Under the shaft of a small vacuum pump, a ball bearing 22 mm across floats in rubber in a 22.3 mm pocket, and this part closes the pocket from below, taking the shaft's 55 N thrust through a rubber ring of 19 mm bore and 1.5 mm cord. It lies against a holder 49 mm across, in a 50 mm sump, which has four M3 clearance holes on a 41 mm circle at 45° and two 2 mm oil drains on a 28.2 mm circle at 90° and 270°. An oil nut up to 12 mm across spins through its middle at 60,000 rpm, oil felts 30 mm across lie against its underside, and a cover's rim leaves 3 mm of height; 300 a year are needed.

A flat plate is enough here, so I laser-cut it from 2.5 mm stainless 304 sheet, whose rolled faces need no machining. Steel is nearly three times as stiff as aluminium at the same thickness, which suits a part with only 3 mm of height. It leaves 0.5 mm above the cover's rim.

The 16 mm bore clears the spinning nut by at least 2 mm. It also leaves a ledge 3.15 mm wide under the pocket, so the rubber ring is supported across its full width and the bearing can't push it out.

All six small holes are 3.4 mm. Four pass the M3 screws. The other two lie under the 2 mm drains with 0.7 mm to spare all round, so a slight shift doesn't block the oil, which runs through onto the felts. Their edges stay 1.25 mm outside the pocket. The outside matches the holder at 49 mm and drops freely into the sump.

The model, in CadQuery:

```python
"""Bearing retainer."""

import cadquery as cq

CLEAR = {3: 3.4, 4: 4.5, 8: 9, 10: 11}  # clearance holes
HOLDER_PCD = 41
HOLDER_D = 49
RETAINER_T = 2.5
LIP_D = 16
DRAIN_PCD = 28.2

retainer = (
    cq.Workplane("XY")
    .circle(HOLDER_D / 2)
    .circle(LIP_D / 2)
    .extrude(RETAINER_T)
    .faces(">Z")
    .workplane(origin=(0, 0, 0))
    .polarArray(HOLDER_PCD / 2, 45, 360, 4)
    .hole(CLEAR[3])
    .faces(">Z")
    .workplane(origin=(0, 0, 0))
    .polarArray(DRAIN_PCD / 2, 90, 360, 2)
    .hole(CLEAR[3])
)

result = retainer
```
